- Job: joins the left jaw's tail to the left handle of a bolt cutter, and swings to set the gap between the edges.
- Datum: the tail bolt's axis, on the mid-plane; x toward the tool's centre line, y toward the hand.
- Tail bolt: 7.9 mm, with 13.1 mm from head to nut. The jaw's tail is 6 mm thick, with a radius of 6.8 mm.
- Hinge: a 5 mm rivet at (0, 34.5), through the handle's 6 mm web.
- The web's outer edge is at x = -1.5 near y = 12 and at x = -4.2 near y = 27.
- An M5 × 12 screw at y = 12 pushes on the web with 4.4 kN.
- An M4 × 12 screw at y = 27, with a 12 mm washer, draws the link to the web with up to 5.5 kN.
- The jaw presses inward with 2.9 kN.
- Swing: 3.2° in, 5.1° out.
- 50,000 a year, for outdoor use.

The link has to straddle both jaw and web, so it is a channel: 13 mm thick overall, with a 6.2 mm slot and 3.4 mm cheeks. Folded strip would make that shape cheaply, but the M5 screw would find only some 3.4 mm of thread in its back. A C45 forging, hardened to 28 HRC, gives it 5 mm.

The jaw's 2.9 kN at 12 mm bends the cheeks with 34 N·m where the M5 hole weakens the back, at roughly 150 MPa.

The M4 screw stays fixed in direction while the link swings. Its hole is therefore 5.5 mm wide, and the back under its washer is a crown of 10 mm radius, on which the washer rocks and stays square to the screw.

The rivet's bore is 5.1 mm through the upper cheek and 4.1 mm through the lower, so that a stepped rivet can stand on the lower cheek without squeezing the slot shut.

The part in FreeCAD (millimetres):

```python
"""Link."""

import FreeCAD as App
import Part
from FreeCAD import Vector
from math import acos, atan2, cos, degrees, hypot, radians, sin, tan

PIVOT_D, PLAY = 8, 0.1  # the tail bolt's bore, and the play of bolt and rivet in their bores
BEARS = PLAY / 2  # a bore lies so far off its pin, which bears as in a cut: the edges close with the play taken up
DRAFT = 6
HEAD_T = 13
BOSS_R = 7.3
SLOT_W = 6.2
LINK_L, LINK_R, LINK_BACK = 34.5, 7, 8
CHEEK = [(0, 0, BOSS_R), (0, LINK_L, LINK_R)]
SPINE, SPINE_T = [(-2.6, 13, 7), (-2.6, 28, 7)], 10  # faced for the two screws
CROWN_R, CROWN_ANGLE, CROWN_HOLLOW = 10, 20, 5  # the lock washer rocks on this crown, and so stays square to its screw at any setting
LINK_FLOOR, FLOOR_R = [(-12, 7), (-3, 7), (-3, 15), (-5.3, 26), (-5.3, 45)], 31.5  # of the slot: 5 mm of thread for the push screw
PUSH_Y = 12
PUSH_D = 5
LOCK_Y = 27
LOCK_HOLE = 5.5
RIVET_D = 5
RIVET_TAIL_D = 4

X, Z = Vector(1, 0, 0), Vector(0, 0, 1)


def outline(arcs, z):
    """The wire around a row of arcs and their common tangents, counter-clockwise."""
    angles = []
    for (x0, y0, r0), (x1, y1, r1) in zip(arcs, arcs[1:] + arcs[:1]):
        angles.append(atan2(y1 - y0, x1 - x0) - acos((r0 - r1) / hypot(x1 - x0, y1 - y0)))
    bends = [
        Part.makeCircle(r, Vector(x, y, z), Z, degrees(start), degrees(end))
        for (x, y, r), start, end in zip(arcs, angles[-1:] + angles[:-1], angles)
    ]
    edges = []
    for before, after in zip(bends, bends[1:] + bends[:1]):
        line = Part.makeLine(before.valueAt(before.LastParameter), after.valueAt(after.FirstParameter))
        edges += [before, line]
    return Part.Wire(edges)


def pad(arcs, height, edge):
    """What one forging die forms above the parting: drafted sides and a rounded top edge."""
    inset = height * tan(radians(DRAFT))
    top = [(x, y, r - inset) for x, y, r in arcs]
    body = Part.makeLoft([outline(arcs, 0), outline(top, height)], True, True)
    rim = [e for e in body.Edges if e.CenterOfMass.z > height - 0.01]
    return body.makeFillet(edge, rim)


def crown_point(r, angle):
    """A point about the centre of the crown."""
    a = radians(angle)
    return Vector(CROWN_R - LINK_BACK + r * cos(a), LOCK_Y + r * sin(a), -HEAD_T)


half = pad(CHEEK, HEAD_T / 2, edge=1).fuse(pad(SPINE, SPINE_T / 2, edge=2)).removeSplitter()
link = half.fuse(half.mirror(Vector(0, 0, 0), Z)).removeSplitter()

back = Part.makeBox(
    LINK_BACK, 4 * LINK_L, 4 * LINK_L,
    Vector(-2 * LINK_BACK, -2 * LINK_L, -2 * LINK_L),
)

outer_r = CROWN_R + 2 * CROWN_HOLLOW
middle_r = CROWN_R + CROWN_HOLLOW
low, high = 180 + CROWN_ANGLE, 180 - CROWN_ANGLE
crown_wire = Part.Wire([
    Part.makeCircle(CROWN_R, crown_point(0, 0), Z, high, low),
    Part.makeCircle(CROWN_HOLLOW, crown_point(middle_r, low), Z, low, low + 180),
    Part.makeCircle(outer_r, crown_point(0, 0), Z, high, low),
    Part.makeCircle(CROWN_HOLLOW, crown_point(middle_r, high), Z, high - 180, high),
])
crown = Part.Face(crown_wire).extrude(Vector(0, 0, 2 * HEAD_T))

slot_points = [(-12, -10), (10, -10), (10, 45), *reversed(LINK_FLOOR), (-12, -10)]
slot_wire = Part.makePolygon([Vector(x, y, -SLOT_W / 2) for x, y in slot_points])
slot = Part.Face(slot_wire).extrude(Vector(0, 0, SLOT_W))
bend = Vector(*LINK_FLOOR[3], 0)
slot = slot.makeFillet(FLOOR_R, [e for e in slot.Edges if e.CenterOfMass.distanceToPoint(bend) < 0.01])

link = link.cut(back).removeSplitter()
link = link.cut(crown).removeSplitter()
link = link.cut(slot).removeSplitter()

holes = [
    Part.makeCylinder(PIVOT_D / 2, 2 * HEAD_T, Vector(-BEARS, 0, -HEAD_T), Z),
    Part.makeCylinder((RIVET_TAIL_D + PLAY) / 2, 2 * HEAD_T, Vector(0, LINK_L, -HEAD_T), Z),
    Part.makeCylinder((RIVET_D + PLAY) / 2, HEAD_T, Vector(0, LINK_L, 0), Z),
    Part.makeCylinder(PUSH_D / 2, 2 * LINK_BACK, Vector(-2 * LINK_BACK, PUSH_Y, 0), X),
    Part.makeCylinder(LOCK_HOLE / 2, 2 * LINK_BACK, Vector(-2 * LINK_BACK, LOCK_Y, 0), X),
]
for hole in holes:
    link = link.cut(hole)

result = link.removeSplitter()
Part.show(result)
```
